A palletizer's frame comes in two halves that are bolted together at a level seam, and this rail closes the bottom of the upper half at each end. It is welded between two 100 mm square posts whose faces are 1,635 mm apart. Its underside lies on the seam, against a matching rail 100 mm wide. Two M10 bolts pass down through both rails, 647.5 mm each side of the middle, with their heads on top of this one. Round each bolt stands a steel sleeve, 20 mm outside, which reaches 48.5 mm above the seam and must carry the clamping force. When the whole machine is lifted from above, each bolt pulls down with up to 750 N. The hall is dry. We need 80 a year.

The rail has to tie two posts and take bolt clamping without collapsing. I saw it from 100 x 50 x 1.5 mm S235 tube, 1,635 long, which welds straight to the posts and matches the width of the rail below.

The 50 mm height follows from the sleeve. It passes through a 21 mm hole in the lower wall and ends 48.5 mm up, on the inside of the upper wall. The bolt needs only an 11 mm hole there, so its force runs through the wall into the sleeve and the tube's sides stay unloaded.

In lifting, 750 N acts 170 mm from each post: 128 N m. The bare tube, with both holes taken off, has a section modulus of about 6,600 mm³, which gives 19 MPa. The 1.5 mm wall is therefore enough for the rail as a beam, but not under the bolt heads. There the upper wall has to carry the 750 N out to the tube's sides, and alone, as a flat plate, it would reach about 430 MPa, where S235 yields at 235. So under each head I weld an S235 plate, 90 x 40 x 5 mm, across the rail. The plate ends 3.5 mm short of the side walls, which leaves about 90 MPa in the upper wall and 140 MPa in the plate. Short welds along its 90 mm edges are enough to hold it, because the bolt presses it onto the wall.

The nuts load the 1.5 mm lower wall of the rail below in the same way, so each of them needs a plate too before the frame is lifted. I ask that rail's designer for it: 90 x 50 x 4 mm, because the doors leave only 6 mm under that rail. It reaches about 160 MPa. Two rails, both plates and the nut take up 100 + 5 + 4 + 8.4 = 117.4 mm, so I ask the frame's designer for bolts M10 x 120. The bolt holes are drilled after welding, so that weld shrinkage doesn't shift them.

The model, in CadQuery:

```python
"""End upper rail, along x about the tube's middle; the seam is at z = -25."""

import cadquery as cq

WIDTH = 1835
POST = 100
FLAT = (POST, 50, 1.5, 3)
END_BAY = WIDTH - 2 * POST
RING_BOLT = 170  # from the rail's ends
SLEEVE_D = 20
HEAD_PLATE = (40, 90, 5)  # welded on under each bolt head, to lead the lifting load to the tube's sides
CLEARANCE = {4: 4.5, 5: 5.5, 6: 6.6, 8: 9, 10: 11, 12: 12.5}


def both(half):
    return (-half, half)


def lying_tube(size, length):
    w, h, wall, r = size
    outer = cq.Workplane("XY").box(length, w, h).edges("|X").fillet(r)
    inner = (
        cq.Workplane("XY")
        .box(length, w - 2 * wall, h - 2 * wall)
        .edges("|X")
        .fillet(r - wall)
    )
    return outer.cut(inner)


def ring_bolts(bay):
    return [(x, 0) for x in both(bay / 2 - RING_BOLT)]


bay = END_BAY

head_plates = (
    cq.Workplane("XY", origin=(0, 0, FLAT[1] / 2))
    .pushPoints(ring_bolts(bay))
    .box(*HEAD_PLATE, centered=(True, True, False))
)
bolt_holes = (
    cq.Workplane("XY", origin=(0, 0, -FLAT[1] / 2))
    .pushPoints(ring_bolts(bay))
    .circle(CLEARANCE[10] / 2)
    .extrude(FLAT[1] + HEAD_PLATE[2])
)
sleeve_holes = (
    cq.Workplane("XY", origin=(0, 0, -FLAT[1] / 2))
    .pushPoints(ring_bolts(bay))
    .circle((SLEEVE_D + 1) / 2)
    .extrude(FLAT[2])
)

rail = lying_tube(FLAT, bay).union(head_plates).cut(bolt_holes).cut(sleeve_holes)

result = rail
```
